Three small hinges of a toy rover, two for side panels and one for a pop-up dish, should share one pin. That makes 300,000 a year.

- Panel hinge: a lug 8.6 mm wide with a 1.48 mm bore turns between two plastic blocks. The blocks have 1.7 mm bores, open at one end and closed at the other, 18.1 mm deep in all. The lug's middle is 8.4 mm from the closed end.
- Dish hinge: an arm 12 mm wide with a 1.48 mm bore turns between two walls with 1.7 mm bores. The walls' outer faces are 16 mm apart, and nothing may stand out beyond them.
- The pin turns with the lug or arm, and must not creep out.
- A child leaning on an open panel puts about 50 N across the pin.
- Pushed in from one end with a bench press.

The dish hinge limits the length to 16 mm, and I use all of it. With some play beside lug and arm, that leaves about 3.6 mm of pin in each block of the panel hinge, and about 1.8 mm in each wall of the dish hinge.

A diameter of 1.5 mm suits the bores given. Under 50 N each end carries 25 N: 25/1.77 = 14 MPa of shear in the steel, and 25/(1.5 × 3.6) = 4.6 MPa on the plastic block. Both are low.

I cut it from C10C wire and plate it. A head would stand out beyond the walls, so a knurl holds the pin instead. It is rolled around the middle, where lug or arm sits, and leaves the ends smooth to turn in their bores. It must stay below 1.7 mm to pass the first of them, so I make it 1.66 mm across its crests, which is 0.18 mm over the bores of lug and arm. A plain 1.5 mm pin would be only 0.02 mm over them, and moulded bores can vary by more than that. The knurl is 7.5 mm long and centred on the pin. That keeps it inside the 8.6 mm lug even when the pin is pushed right to the closed end, 0.4 mm past the middle: 3.75 + 0.4 = 4.15 mm, against 4.3 mm. A knurl as long as the 12 mm arm would stand 1.7 mm out of the lug at each end and rasp the blocks' bores. The model shows the knurl as a plain band, as thick as the knurl is across its crests.

Both ends are pointed by 0.3 mm. The pin is the same from either end, so it can be picked up any way round.

The model, in FreeCAD:

```python
"""Hinge pin."""

import FreeCAD as App
import Part
from FreeCAD import Vector

HINGE_PIN_D = 1.5
HINGE_PIN_L = 16
HINGE_KNURL_D, HINGE_KNURL_L = 1.66, 7.5  # across its crests; passes a 1.7 bore, and stays inside the panel's lug
SHAFT_POINT = 0.3


def turned(profile):
    """A solid of revolution about the Z axis, from (radius, height) corners."""
    points = [Vector(r, 0, z) for r, z in profile]
    face = Part.Face(Part.makePolygon(points + points[:1]))
    return face.revolve(Vector(0, 0, 0), Vector(0, 0, 1), 360)


def pin_profile(diameter, length, point, steps=()):
    """Half the section of a pin that is pointed at both ends; steps: the corners of its flank between them."""

    r, end = diameter / 2, length / 2
    return [(0, -end), (r - point, -end), (r, point - end), *steps, (r, end - point), (r - point, end), (0, end)]


# the knurl is drawn as a plain band over its crests
HINGE_KNURL = [(HINGE_PIN_D / 2, -HINGE_KNURL_L / 2), (HINGE_KNURL_D / 2, -HINGE_KNURL_L / 2),
               (HINGE_KNURL_D / 2, HINGE_KNURL_L / 2), (HINGE_PIN_D / 2, HINGE_KNURL_L / 2)]
HINGE_PIN = pin_profile(HINGE_PIN_D, HINGE_PIN_L, SHAFT_POINT, HINGE_KNURL)


def make_hinge_pin():
    """Knurled where it sits in a panel's lug or in the dish arm."""
    return turned(HINGE_PIN)


result = make_hinge_pin()
Part.show(result)
```
